- Supports the nose end of a motor's shaft in a tubular housing.
- Datum: a ledge in the housing facing the nose. On its tail side the bore is 45.92 mm; on its nose side, 50.4 mm. This part goes in from the nose, through an M50 x 1 thread that is 48.9 mm inside.
- A 688 bearing, 16 mm across, lies from 6 to 1 mm on the tail side. A wave washer, 15.6 x 12.8 mm and 0.9 mm high when fitted, pushes it tailward with 20 N.
- Windings end 3.5 mm on the tail side. Inside their ring there is 30 mm of room.
- The nose cap's 44 mm bore rim presses down 1.5 mm on the nose side.
- Three wires with 5 mm connectors, 120 degrees apart on a 17.7 mm radius, must come through as this part goes in.
- The rotor enters later from the tail, guided by a rod of up to 12 mm on the axis.
- Dry. 500 a year.

The bearing has to sit true to the stator, so the pilot and the bearing's seat are turned in one chucking, from 6061 bar. It stays bare, because it is dry.

The pilot is 45.96 mm, a light press of 0.04 mm in the housing. A 48.6 mm flange stops on the ledge and stands 1.5 mm above it, where the nose cap's rim traps it.

To save length, the bearing's seat is a 22 mm boss that reaches inside the ring of windings. The seat is deep enough for the bearing and the washer together, 5.9 mm, and ends in a 1.6 mm floor that the washer pushes on. The floor has a 12 mm hole. The guide rod runs in it and keeps the magnets from pulling the rotor against the stator.

Three curved windows, 7 mm wide, let the 5 mm connectors through. Each sweeps 50 degrees, so the carrier needn't be lined up exactly, and a puller can hook in to take it out.

The part in FreeCAD (millimetres):

```python
"""Bearing carrier. z = 0 is the pilot's face toward the windings, and z runs toward the nose; the housing's ledge is at z = 2.5."""

import math

import FreeCAD as App
import Part
from FreeCAD import Vector

BREAK = 0.3  # broken edges
LEAD_IN = 0.5  # chamfer of seats and spigots
SHAFT_D = 8
NOSE_BEARING = (SHAFT_D, 10.6, 16, 5)  # 688
WAVE_H = 0.9
STATOR_D = 46
LEAD_R = 17.7
PHASES = 3
SHRINK = 0.08  # the tube, warmed to 130 C, shrinks onto the stator
CARRIER_D, CARRIER_T, CARRIER_PILOT_L, CARRIER_PRESS = 48.6, 4, 2.5, 0.04
CARRIER_PILOT_D = STATOR_D - SHRINK + CARRIER_PRESS
CARRIER_BOSS_D, CARRIER_BOSS_L, CARRIER_BORE = 22, 3.5, 12  # the bore guides the mandrel on which the rotor goes in
WINDOW_W, WINDOW_ARC = 7, 50  # the phase sockets pass with the carrier turned half this arc either way, and a puller hooks in


def polar(r, angle):
    a = math.radians(angle)
    return Vector(r * math.cos(a), r * math.sin(a), 0)


seat, boss, pilot, flange = NOSE_BEARING[2] / 2, CARRIER_BOSS_D / 2, CARRIER_PILOT_D / 2, CARRIER_D / 2
floor = NOSE_BEARING[3] + WAVE_H - CARRIER_BOSS_L
profile = [(seat + LEAD_IN, -CARRIER_BOSS_L), (boss - BREAK, -CARRIER_BOSS_L), (boss, BREAK - CARRIER_BOSS_L), (boss, 0), (pilot - LEAD_IN, 0), (pilot, LEAD_IN),
           (pilot, CARRIER_PILOT_L), (flange, CARRIER_PILOT_L), (flange, CARRIER_T - BREAK), (flange - BREAK, CARRIER_T), (CARRIER_BORE / 2, CARRIER_T),
           (CARRIER_BORE / 2, floor), (seat, floor), (seat, LEAD_IN - CARRIER_BOSS_L)]
points = [Vector(r, 0, z) for r, z in profile]
carrier = Part.Face(Part.makePolygon(points + points[:1])).revolve(Vector(0, 0, 0), Vector(0, 0, 1), 360)

inner, outer, end = LEAD_R - WINDOW_W / 2, LEAD_R + WINDOW_W / 2, WINDOW_ARC / 2
window = Part.Face(Part.Wire([
    Part.Arc(polar(outer, -end), polar(outer, 0), polar(outer, end)).toShape(),
    Part.Arc(polar(outer, end), polar(LEAD_R, end) + polar(WINDOW_W / 2, end + 90), polar(inner, end)).toShape(),
    Part.Arc(polar(inner, end), polar(inner, 0), polar(inner, -end)).toShape(),
    Part.Arc(polar(inner, -end), polar(LEAD_R, -end) + polar(WINDOW_W / 2, -end - 90), polar(outer, -end)).toShape(),
])).extrude(Vector(0, 0, CARRIER_T))
for k in range(PHASES):
    carrier = carrier.cut(window.rotated(Vector(0, 0, 0), Vector(0, 0, 1), 360 * k / PHASES))

result = carrier.removeSplitter()
Part.show(result)
```
